The robot's left hand has no motors. It holds a dancer's cloth or a light handle, and it is often the first thing to meet the floor.

- It is bonded on a rigid blade at the wrist. Measured along the hand from the wrist's face, the blade starts at 10 mm with an oval section of 46 × 28 mm, narrows by 5° a side, and ends at 88 mm. The blade's shoulder lies at 12.5 mm.
- The load's middle lies 95 mm from the wrist's face, 26 mm to the palm side.
- Load: 2 kg.
- It should look like a human hand, with four fingers and a thumb.
- It must survive falls and be safe to touch.
- 400 a year.

With no joints to drive, the hand can be one soft piece. I mould it in EPDM rubber, which gives in a fall and grips cloth. Compression moulding suits the thick sections and needs a cheaper tool than injection.

A tapered pocket fits the blade, so bonding pressure closes the joint. On its flat sides the rubber is about 7 to 10 mm thick over the palm.

Fingers are 18 mm wide and 21 mm thick at a pitch of 19 mm, deeper than they are wide because the load bends them in that direction. They are curled in a fixed hook, whose last 25 mm rise by about 30° when the arm hangs. On ends that slope 20° down, only friction holds a handle, and the fingers also sag. With 4 N/mm² for the rubber and 29 000 mm⁴ for the four fingers together, 20 N resting 40 mm out from their roots bends them by about 15°. Such a slope is then 35° and needs a friction coefficient of 0.7, which dry rubber only just gives and wet or dusty rubber doesn't. Up to about 35 mm out the raised ends still rise under the load, so a handle slides back into the hollow of the hook, about 28 mm out; one put closer to the palm slides outward into it. At 40 mm a handle lies on the round tips and can slip off. In the hollow the load's lever, summed along the fingers, is about 990 mm², and they bend by 20 × 990 / (4 × 29 000) = 0.17, or 10°. As the fingers thin toward their tips, their upper side rises by only about 25°, which leaves a lip of 25 - 10 = 15°. So the hook holds 2 kg without counting on friction. The fingers end almost in line, for a much shorter one would have no lip. The lip is an undercut of about 7 mm, past which the soft fingers can be pulled out of the mould. 2 kg is still to be tested. The thumb, about 30 × 31 mm at its root, lies beside the palm and hardly stands out from its face; it gives the hand its look, but doesn't close the grip.

The model, in CadQuery:

```python
"""Left hand. Passive rubber hand, its fingers curled to carry a cloth or a handle.
z = 0 is the wrist's face, and the hand points to -z; the palm looks to -x, and the thumb lies toward -y."""

import math
import cadquery as cq

Y = cq.Vector(0, 1, 0)
LEFT = 1
RIGHT = -1
ADAPTER_T = 10
TANG = (28, 46, 78)
TANG_TAPER = 5
FINGER_SIZE, FINGER_PITCH, FINGER_LENGTHS = (18, 21), 19, (0.97, 1, 0.98, 0.94)  # width and thickness; shares of the middle finger, so near 1 that each has its lip
FINGER = ((0, -84), (-1, -104), (-3, -120), (-11, -134), (-25, -139), (-39, -134), (-51, -126))  # knuckles and points between them, toward the palm and along the hand; the end rises as a lip that keeps a handle in
FINGER_SWELL, THUMB_SWELL = (0.96, 0.98, 1, 0.92, 0.97, 0.87, 0.9, 0.84, 0.8), (1.3, 1.35, 1.3, 1.15, 1.02, 0.92, 0.95, 0.87, 0.8)  # from root to tip
DIGIT_TIP = 0.4  # length of the round tip, in thicknesses
THUMB, THUMB_SIZE = ((0, -16, -46), (-1, -39, -64), (-2, -53, -86), (-5, -56, -114)), (23, 24)
HAND_SKIN = ((-112, 8.5, -39, 39, 4.5), (-86, 14, -41, 41, 3.8), (-58, 19, -39, 37, 2.6), (-32, 22, -30, 30, 2.2), (-12.5, 30, -31, 31, 2))
HAND_ROUND = 6


def skin_section(z, half, front, back, full):
    """Outline at height z; fullness 2 is an ellipse, 5 nearly square."""
    bulge = (8 * 0.5 ** (1 / full) - 4) / 3
    edges = []
    for deep in (back, front):
        points = [cq.Vector(half, 0, z), cq.Vector(0, deep, z), cq.Vector(-half, 0, z)]
        tangents = [cq.Vector(0, 3 * bulge * deep, 0), cq.Vector(-3 * bulge * half, 0, 0), cq.Vector(0, -3 * bulge * deep, 0)]
        edges.append(cq.Edge.makeSpline(points, tangents=tangents, parameters=[0, 1, 2], scale=False))
    return cq.Wire.assembleEdges(edges)


def rounded(row, depth):
    """Rows that close an end with a flat with a round edge."""
    z, half, front, back, full = row
    rows = []
    for f in (0.12, 0.2, 0.3, 0.4, 0.5, 0.6, 0.7, 0.8, 0.87, 0.93, 0.97, 0.99, 1):
        edge = depth * (1 - f)
        rows.append((z + depth * (1 - math.sqrt(1 - f * f)), half - edge, front + edge, back - edge, full))
    return rows


def even(rows):
    """Rows at even steps, on curves through the given ones that never overshoot them."""
    steps = [math.hypot(b[0] - a[0], max(abs(v - u) for u, v in zip(a[1:4], b[1:4]))) for a, b in zip(rows, rows[1:])]
    rates = [[(v - u) / h for u, v in zip(a, b)] for a, b, h in zip(rows, rows[1:], steps)]
    slopes = [rates[0], *([2 * p * q / (p + q) if p * q > 0 else 0 for p, q in zip(a, b)] for a, b in zip(rates, rates[1:])), rates[-1]]
    out, count = [], min(max(round(sum(steps) / 9), 8), 36)
    for i in range(count):
        s, k = i * sum(steps) / (count - 1), 0
        while k < len(steps) - 1 and s > steps[k]:
            s, k = s - steps[k], k + 1
        t, h = s / steps[k], steps[k]
        out.append([(1 + 2 * t) * (1 - t) ** 2 * a + t * (1 - t) ** 2 * h * p + t * t * (3 - 2 * t) * b + t * t * (t - 1) * h * q
                    for a, b, p, q in zip(rows[k], rows[k + 1], slopes[k], slopes[k + 1])])
    return out


def skin(rows, depth):
    """Smooth solid along z, its first end rounded."""
    first, *rest = rows
    return cq.Solid.makeLoft([skin_section(*r) for r in even(rounded(first, depth) + rest)])


def tang():
    """The rigid blade at the wrist, which is cut out of the hand as its pocket."""
    return cq.Workplane("YX", origin=(0, 0, -ADAPTER_T)).slot2D(TANG[1], TANG[0]).extrude(TANG[2], taper=TANG_TAPER)


def digit(knuckles, size, swell):
    """Finger through its knuckles, which swells at each joint and ends in a round tip."""
    path, (width, thick) = cq.Edge.makeSpline(knuckles), size
    tip = DIGIT_TIP * thick / path.Length()
    rows = [((1 - tip) * k / (len(swell) - 1), share) for k, share in enumerate(swell)]
    rows += [(1 - tip + tip * math.sin(math.radians(a)), swell[-1] * math.cos(math.radians(a))) for a in (30, 55, 75)]

    def ring(at, share):
        outline = skin_section(0, share * thick / 2, -share * width / 2, share * width / 2, 2.2)
        along = path.tangentAt(at)
        return outline.moved(cq.Location(cq.Plane(path.positionAt(at), along.cross(Y), along)))

    return cq.Solid.makeLoft([ring(*row) for row in rows])


def digits():
    """Knuckles, size and swell of the thumb and the four fingers."""
    curl = cq.Edge.makeSpline([cq.Vector(x, 0, z) for x, z in FINGER])
    fingers = [[curl.positionAt(share * t / 6) + Y * ((k - 1.5) * FINGER_PITCH) for t in range(7)] for k, share in enumerate(FINGER_LENGTHS)]
    return [([cq.Vector(*p) for p in THUMB], THUMB_SIZE, THUMB_SWELL), *((knuckles, FINGER_SIZE, FINGER_SWELL) for knuckles in fingers)]


side = LEFT

hand = cq.Workplane(obj=skin(HAND_SKIN, HAND_ROUND))
for finger in digits():
    hand = hand.union(cq.Workplane(obj=digit(*finger)))
hand = hand.cut(tang())
if side == RIGHT:
    hand = hand.mirror("YZ")

result = hand
```
